- The only control of a children's toy: a thumb pushes it in to work a latching switch.
- It stands in an oval hole through a 4.1 mm panel. The hole is 17.4 x 13.4 mm at the inner face and 17.6 x 13.6 mm outside. Datum: hole centre, inner face.
- It is fitted from inside and must not come out through the hole. It should stand about 4 mm proud.
- The switch's plunger is 2.8 mm square, on centre. Its tip reaches 1.6 mm forward of the datum face. It latches after 1.5 mm and bottoms at 2.5 mm.
- Two fixed stops lie 3.7 mm behind the datum face: a wide edge 4.0 to 5.6 mm above centre, and a 1.4 mm rib from 5 mm below centre downward.
- A 70 N thumb must land on the stops, not the switch.
- Room behind the panel: 12 mm to each side, 8.5 mm up and 10 mm down.
- 200,000 a year, indoor use.

The stops must catch the button after the switch latches and before it bottoms, so the flange's thickness sets the travel. A 1.5 mm flange, resting about 0.1 mm off the panel, leaves 2.1 mm. That is 0.6 mm past latching and 0.4 mm short of the bottom.

A 1.2 mm flange would stop only 0.1 mm short of the bottom, which is too little. The socket's depth can vary by 0.05 mm and the wide stop's distance from the switch by 0.1 mm, together 0.15 mm, so in some toys the 70 N would land on the switch. Of the 0.4 mm, at least 0.25 mm is left.

The flange stands 1.3 mm beyond the 17 x 13 mm oval all round, so the button can't leave through the hole, and it gives both stops a face to meet. The oval clears the hole by 0.2 to 0.35 mm a side.

I mould it in ABS. The inside is hollow, with walls of about 1.4 mm, so the visible face sinks little. A 5.3 mm boss in the middle has a 2.74 mm square socket, 3.2 mm deep. It grips the plunger lightly, and a 2.4 mm core continues above it to keep the boss thin. The boss's wall is still 1.5 mm where it meets the top, which is 1.3 mm thick under the dish, so a faint ring may show there. I'd have the mould's face textured to hide it.

The top has a 1.3 mm edge radius and a 0.3 mm dish for the thumb.

The model, in CadQuery:

```python
"""Button. Its z points out through the panel and its y up. The origin is the middle of the flange's front face, 0.1 mm behind the datum."""

from math import radians, tan
import cadquery as cq

DEEP_DRAFT = 0.6  # wells, bosses and other slim cores
PAD_Y = -31
BUTTON_W = 17
BUTTON_H = 13
BUTTON_PROUD = 4
BUTTON_RIM, BUTTON_DISH = 1.8, 0.3
BUTTON_Y, BUTTON_FLANGE, PLUNGER_GRIP = -26.8, 1.5, 3.2  # the flange meets the stops 0.4 before the switch bottoms
PLUNGER_W = 2.8


def taper(start, end, d, draft):
    """A round plug from start to end, d across at start, that widens by the draft."""
    way = cq.Vector(end) - cq.Vector(start)
    return cq.Workplane(
        obj=cq.Solid.makeCone(d / 2, d / 2 + way.Length * tan(radians(draft)), way.Length, cq.Vector(start), way)
    )


def oval(grow0, z0, grow1, z1):
    return (
        cq.Workplane("XY", origin=(0, 0, z0))
        .ellipse(BUTTON_W / 2 + grow0, BUTTON_H / 2 + grow0)
        .workplane(offset=z1 - z0)
        .ellipse(BUTTON_W / 2 + grow1, BUTTON_H / 2 + grow1)
        .loft()
    )


high = BUTTON_Y - PAD_Y + BUTTON_PROUD
flange = cq.Workplane("XY").ellipse(BUTTON_W / 2 + 1.3, BUTTON_H / 2 + 1.3).extrude(-BUTTON_FLANGE)
grip = (
    cq.Workplane("XY", origin=(0, 0, -BUTTON_FLANGE))
    .rect(PLUNGER_W - 0.06, PLUNGER_W - 0.06)
    .extrude(PLUNGER_GRIP)
)

result = (
    oval(0, 0, -0.12, high)
    .edges(">Z")
    .fillet(1.3)
    .cut(oval(-BUTTON_RIM - 1.2, high - BUTTON_DISH, -BUTTON_RIM, high))
    .union(flange)
    .cut(oval(-1.35, -BUTTON_FLANGE, -1.5, high - 1.6))
    .union(taper((0, 0, -BUTTON_FLANGE), (0, 0, high - 1), 5.3, DEEP_DRAFT))  # socket for the switch
    .cut(grip)
    .cut(taper((0, 0, high - 1.6), (0, 0, 0), 2.4, DEEP_DRAFT))
)
```
